- Job: a dead weight low in a bench machine, so that an overhanging condenser doesn't tip it. It must weigh at least 1.25 kg.
- It stands on the flat top of the machine's foot, which is 3.5 mm thick there. Two 5.5 mm holes, 26 mm apart, pass through the foot and are reached from below.
- Datum: midway between those holes, on the foot's top; x runs along the line of the holes, y forward, z up.
- Room between the neighbours: x from -41 to +44, y from -5.5 to +18, z up to 160 mm.
- Indoors and out of sight; damp air and some solvent vapour.
- The machine is carried about, so the weight must not work loose.
- 4,000 a year.

The room holds about 85 x 23.5 x 160 mm, or 320 cm³. Filled with aluminium it would weigh only 0.86 kg, so it takes a denser metal, and steel is the cheap one.

A plain bar of S235, 60 x 20 mm in section and 150 mm tall, gives 180 cm³ x 7.85 = 1.41 kg. It is sawn from stock, so the only other work is two holes and zinc plating against damp.

Two M5 threads, 14 mm deep, go into the lower end at the foot's 26 mm spacing. An M5 x 16 screw passes the 3.5 mm foot and enters 12.5 mm, so it never bottoms.

There is only 5.5 mm of room behind the holes. The threads therefore sit 5 mm from the bar's back face instead of on its middle, which leaves 2.5 mm of steel beside them.

CAD program (build123d, mm):

```python
"""Ballast. The origin is the middle of the bar's base, 5 mm in front of the brief's datum, with z up.

BALLAST and BALLAST_SCREWS are places in the machine's own coordinates; only their difference counts here.
"""

from build123d import *

PITCH = {2.5: 0.45, 3: 0.5, 4: 0.7, 5: 0.8, 6: 1, 8: 1.25}  # ISO metric coarse
UP = (0, 0, 1)
BALLAST, BALLAST_SIZE = (-27, 26), (60, 20, 150)  # 1.4 kg against the overhang of condenser and receiver
BALLAST_SCREWS = [(BALLAST[0] + dx, BALLAST[1] - 5) for dx in (-13, 13)]


def aimed(at, way, x=None):
    return Plane(at, x_dir=x, z_dir=way).location


def turned(section):
    with BuildPart() as part:
        with BuildSketch(Plane.XZ):
            Polygon(*section, align=None)
        revolve(axis=Axis.Z)
    return part.part


def hole(at, along, d, depth, **more):
    return dict(at=at, along=along, d=d, depth=depth, **more)


def tapped(at, along, m, length):
    return hole(at, along, round((m - PITCH[m]) * 20) / 20, length + 2 * PITCH[m], tap=m, tap_depth=length)


def drill(holes):
    """Takes drilled, countersunk and tapped holes out of the part that is being built."""
    tools = []
    for h in holes:
        r, depth = h.get("ream", h["d"]) / 2, h["depth"]
        mouth = [(r, 0)]
        if "tap" in h:
            mouth = [(h["tap"] / 2, 0), (h["tap"] / 2, h["tap_depth"]), (r, h["tap_depth"])]
        if "countersink" in h:
            mouth = [(h["countersink"] / 2, 0), (r, h["countersink"] / 2 - r)]
        tools.append(aimed(h["at"], h["along"]) * turned([(0, 0), *mouth, (r, depth), (0, depth + 0.6 * r)]))
    add(tools, mode=Mode.SUBTRACT)


BALLAST_HOLES = [tapped((x - BALLAST[0], y - BALLAST[1], 0), UP, 5, 14) for x, y in BALLAST_SCREWS]

with BuildPart() as ballast:
    Box(*BALLAST_SIZE, align=(Align.CENTER, Align.CENTER, Align.MIN))
    drill(BALLAST_HOLES)

result = ballast.part
```
